Two side plates join an antenna positioner's roll head to the top of its mast; this one is for the far side. Coordinates are x back from the head's front face and z up from the roll axis.

- Everything it joins has its side in one plane, 40 mm from the middle, with M5 threads. Mast: x 22 and 95, z -92 and -108. Bearing housing: (22, -76). Drive plate: (86, -76). Rear filler block: (160, -76).
- The mast ends at z = -84, with the housing standing on it.
- Above z = -68 the head's own sides stand 45 mm from the middle; the plate should not project past them.
- The filler's underside rises from (125, -116) to (180, -70) and should be covered neatly.
- A removable hatch cover begins at z = -119.
- Load: 13 N m of bending, half the antenna's moment.
- 30 of this hand a year, indoors.

The joint at z = -84 has to be bridged in a space only 5 mm deep, so this is a flat plate of 6061, 5 mm thick, which ends flush with the head's sides. It is laser-cut, and the holes are drilled and countersunk in a jig.

The outline is 180 mm long and runs from z = -68.5 to -116. That covers all seven screws and stops 3 mm above the hatch cover. Behind the mast the lower edge rises with the filler block.

The top edge stays 0.5 mm below the ledge at z = -68, where the head widens from 40 to 45 mm. Without that gap, a plate cut or drilled a tenth of a millimetre out could foul the ledge and keep the countersunk screws from seating.

Countersunk M5 screws keep the outside smooth. Each countersink is 11.2 mm across and 2.85 mm deep, which leaves about 2 mm of straight hole under the head.

On the mast, the weakest upright section runs through the three holes at x = 22. With holes and countersinks taken off, its section modulus is about 1,080 mm³, so even the whole 13 N m there gives only about 12 MPa. Four screws in the mast, 73 mm apart, share the moment.

The model, in CadQuery:

```python
"""Far head cheek."""

import cadquery as cq

CLEARANCE = {3: 3.4, 4: 4.5, 5: 5.5, 6: 6.6, 8: 9, 10: 11}
SUNK_HEAD = 2.24  # ISO 10642 head, in diameters
MAST_W = 125
MAST_D = 80
HEAD_W = 90
HEAD_BOTTOM = -68
HOUSING_L = 80
CHEEK_T, CHEEK_BOTTOM, CHEEK_TIP, CHEEK_ROW = (HEAD_W - MAST_D) / 2, -116, (180, -70), -76
CHEEK_TOP = HEAD_BOTTOM - 0.5  # clear of the ledge where the head widens
DRIVE_PLATE_T = 12

CHEEK_TO_MAST = [(x, z) for x in (22, 95) for z in (-92, -108)]
CHEEK_TO_HOUSING, CHEEK_TO_PLATE, CHEEK_TO_WEDGE = [(22, CHEEK_ROW)], [(HOUSING_L + DRIVE_PLATE_T / 2, CHEEK_ROW)], [(160, CHEEK_ROW)]


def countersunk(body, points, m):
    """Countersunk clearance holes from the outer face, at (x, z) points."""
    outside = cq.Plane(origin=(0, MAST_D / 2 + CHEEK_T, 0), xDir=(1, 0, 0), normal=(0, 1, 0))
    return (
        body.copyWorkplane(cq.Workplane(outside))
        .pushPoints([(x, -z) for x, z in points])  # local y points down
        .cskHole(CLEARANCE[m], SUNK_HEAD * m, 90)
    )


cheek = (
    cq.Workplane("XZ", origin=(0, MAST_D / 2, 0))
    .polyline([(0, CHEEK_TOP), (0, CHEEK_BOTTOM), (MAST_W, CHEEK_BOTTOM), CHEEK_TIP, (CHEEK_TIP[0], CHEEK_TOP)])
    .close()
    .extrude(-CHEEK_T)
)
cheek = countersunk(cheek, CHEEK_TO_MAST + CHEEK_TO_HOUSING + CHEEK_TO_PLATE + CHEEK_TO_WEDGE, 5)

result = cheek
```
